This base carries a robot arm on a workshop bench and is lifted together with it, so it should stay under 6 kg. Measured from its centre, the arm's foot is held by four M8 screws at radius 85 mm, at 45° to the sides, which reach 13.4 mm below the top face, and is located by two 8 mm pins at ±67 mm on one centre line, each pressed in 8 mm deep; the bench has M6 inserts at the corners of a 254 mm square and room for 350 mm square. The arm tilts it with up to 550 Nm in any direction, indoors, and 3,000 are needed a year.

Weight decides the material. At 305 mm square and 19 mm thick, 6061 aluminium weighs 4.8 kg, where steel would weigh about 14 kg. The plate is milled from flat stock, then drilled, tapped and reamed.

The side follows from the bench: the holes lie 127 mm from the centre lines and keep 25.5 mm to the edge. They are 8 mm wide, so M6 screws with washers can follow inserts that are 1 mm out of place.

Thickness comes from the foot screws. They engage 13.4 mm, 1.7 times their diameter, which suits threads in aluminium, and their tips stay 5.6 mm above the bench. Strength isn't the limit. Tilted over a diagonal, one corner screw pulls 550 / 0.359 = 1,530 N, which bends the plate beside the foot with about 9 MPa.

The pin holes are reamed blind from the top. The edges of both faces are broken by 0.5 mm and the corners rounded to 1 mm, because people carry the plate by them.

The model, in build123d:

```python
"""Plate."""

from functools import cache
from math import cos, radians, sin, tan
from build123d import *

DRAFT = 1.2
PLATE, PLATE_T, PLATE_HOLES, PLATE_HOLE, PLATE_EDGE = 305, 19, 254, 8, 0.5
PLATE_CORNER = 1
PLATE_THREAD = 15.5
FOOT_BOLT_R = 85
DOWEL_D = 8
DOWEL_L = 16
DOWEL_R = 67
PITCH = {2.5: 0.45, 3: 0.5, 4: 0.7, 5: 0.8, 6: 1, 8: 1.25, 16: 1.5}
UP = (Align.CENTER, Align.CENTER, Align.MIN)
DOWN = (Align.CENTER, Align.CENTER, Align.MAX)
FLIP = Rot(180, 0, 0)


def polar(r, angle):
    return r * cos(radians(angle)), r * sin(radians(angle))


def lean(depth, angle=DRAFT):
    return depth * tan(radians(angle))


def drill_depth(m, thread):
    return thread + 2 * PITCH[m]


def outline(points):
    """Corners (r, z), (r, z, chamfer) or (r, z, -radius), as points (r, z, radius of the arc that ends there; positive if it turns left)."""
    path = []
    for before, (r, z, *edge), after in zip([points[-1], *points], points, [*points[1:], points[0]]):
        if not edge:
            path.append((r, z, 0))
            continue
        corner = Vector(r, z)
        back, on = ((Vector(*p[:2]) - corner).normalized() for p in (before, after))
        leg = edge[0] if edge[0] > 0 else -edge[0] / tan(radians(back.get_angle(on)) / 2)
        arc = 0 if edge[0] > 0 else edge[0] if back.cross(on).Z > 0 else -edge[0]
        path += [(r + back.X * leg, z + back.Y * leg, 0), (r + on.X * leg, z + on.Y * leg, arc)]
    return path


def section(points):
    """Half section of a round piece."""
    path = outline(points)
    with BuildSketch(Plane.XZ) as sketch:
        with BuildLine():
            for a, b in zip([path[-1], *path], path):
                RadiusArc(a[:2], b[:2], -b[2]) if b[2] else Line(a[:2], b[:2])
        make_face()
    return sketch.sketch


@cache
def tapped(m, thread, depth=None, pitch=None):
    """A tapped hole under z = 0, with the drilled hole below its thread."""
    core, depth = (m - (pitch or PITCH[m])) / 2, depth or drill_depth(m, thread)
    with BuildPart() as hole:
        revolve(section([(0, 0), (m / 2, 0), (m / 2, -thread), (core, -thread), (core, -depth), (0, -depth - lean(core, 20))]), Axis.Z)
    return hole.part


@cache
def reamed(d, depth):
    """A reamed blind hole under z = 0, with the drilled hole below it."""
    core = d / 2 - 0.1
    with BuildPart() as hole:
        revolve(section([(0, 0), (d / 2, 0), (d / 2, -depth), (core, -depth), (core, -depth - 0.6), (0, -depth - 0.6 - lean(core, 20))]), Axis.Z)
    return hole.part


@cache
def countersink(d):
    with BuildPart() as cone:
        Cone(0, d / 2, d / 2, align=DOWN)
    return cone.part


FOOT_BOLTS = [polar(FOOT_BOLT_R, 45 + 90 * k) for k in range(4)]
DOWELS = [(DOWEL_R, 0), (-DOWEL_R, 0)]

with BuildPart() as plate:
    Box(PLATE, PLATE, PLATE_T, align=UP)
    fillet(plate.edges().filter_by(Axis.Z), PLATE_CORNER)
    chamfer(plate.faces().filter_by(Axis.Z).edges(), PLATE_EDGE)
    with GridLocations(PLATE_HOLES, PLATE_HOLES, 2, 2):
        Cylinder(PLATE_HOLE / 2, PLATE_T, align=UP, mode=Mode.SUBTRACT)
        with Locations(Pos(0, 0, PLATE_T), FLIP):
            add(countersink(PLATE_HOLE + 2 * PLATE_EDGE), mode=Mode.SUBTRACT)
    with Locations(*[(*p, PLATE_T) for p in FOOT_BOLTS]):
        add(tapped(8, PLATE_THREAD, PLATE_T), mode=Mode.SUBTRACT)
    with Locations(*[(*p, PLATE_T) for p in DOWELS]):
        add(reamed(DOWEL_D, DOWEL_L / 2), mode=Mode.SUBTRACT)

result = plate.part
```
